A small steel cam inside a gripper's jaw trips a sensor. Users must shift it from outside and trust it to stay put.

Take the outer face of the jaw's end seal as datum and count inward:
- Seal: rubber, 2 mm thick, with a 4.4 mm hole that opens at 45° to 6.8 mm at the face. It must stay tight here.
- Jaw: 3.1 mm bore on the same axis, to 27.3.
- Cam: has an M3 cross thread and can't turn; its middle must go anywhere from 6 to 16.8.
- Jaw's M2 set screw: meets the bore square at 24.6 and reaches to 1 mm from the axis.
- Tool access: an M4 threaded hole in line with the axis.

Nothing may stand out beyond the datum. It works in grease and some coolant, with hardly any load. Yearly need: 1,200.

Turning a screw inside a cam that can't turn moves it 0.5 mm a turn, fine enough to set a switch point. The part is turned from stainless 303 bar, which cuts cleanly and doesn't rust.

The M3 thread runs 23.5 mm from the tip, which covers the cam's whole range. Near the tip a groove, 2 mm in diameter and 2.15 mm wide, takes the M2 screw: the spindle turns, but can't wander by more than 0.15 mm.

The 7 mm head is conical underneath and sinks 0.3 mm into the rubber. That closes the hole, and its friction keeps the setting. A 4.4 mm collar fills the seal's hole.

The head ends flush with the seal. It has a 2 mm hexagon socket, 1.3 mm deep, for a key that passes the M4 thread.

The part in CadQuery (millimetres):

```python
"""Cam spindle."""

import math
import cadquery as cq

DRILL_POINT = 118
LEAD_IN = 0.3
JAW_OUT = 47.8
WIPER_T = 2
SPINDLE_D = 3
SPINDLE_L = 26.9
SPINDLE_HEAD_D, SPINDLE_RIM, SPINDLE_COLLAR_D = 7, 0.2, 4.4
SPINDLE_KEY, SPINDLE_KEY_DEPTH = 2, 1.3
LOCK_X, LOCK_GROOVE_D, LOCK_GROOVE_W = 25.2, 2, 2.15


def drill(d, depth):
    point = d / 2 / math.tan(math.radians(DRILL_POINT / 2))
    return turned([(0, 0), (d / 2, 0), (d / 2, -depth), (0, -depth - point)])


def turned(profile):
    """A body of revolution about z through (radius, z)."""
    return cq.Workplane("XZ").polyline(profile).close().revolve(360, (0, 0), (0, 1))


def spindle_profile():
    """From the tip to the head's face, which lies at z = 0."""
    r, head, collar = SPINDLE_D / 2, SPINDLE_HEAD_D / 2, SPINDLE_COLLAR_D / 2
    return [
        (r - LEAD_IN, -SPINDLE_L),
        (r, LEAD_IN - SPINDLE_L),
        (r, -WIPER_T),
        (collar, -WIPER_T),
        (collar, collar - head - SPINDLE_RIM),
        (head, -SPINDLE_RIM),
        (head, 0),
    ]


def socket(key, top, depth):
    return (
        cq.Workplane("XY", origin=(0, 0, top))
        .polygon(6, key / math.cos(math.pi / 6))
        .extrude(-depth)
    )


groove = (
    cq.Workplane("XY", origin=(0, 0, LOCK_X - JAW_OUT - WIPER_T))
    .circle(SPINDLE_D)
    .circle(LOCK_GROOVE_D / 2)
    .extrude(LOCK_GROOVE_W / 2, both=True)
)

result = (
    turned([(0, -SPINDLE_L), *spindle_profile(), (0, 0)])
    .cut(groove)
    .cut(drill(SPINDLE_KEY, SPINDLE_KEY_DEPTH + SPINDLE_RIM))
    .cut(socket(SPINDLE_KEY, 0, SPINDLE_KEY_DEPTH))
)
```
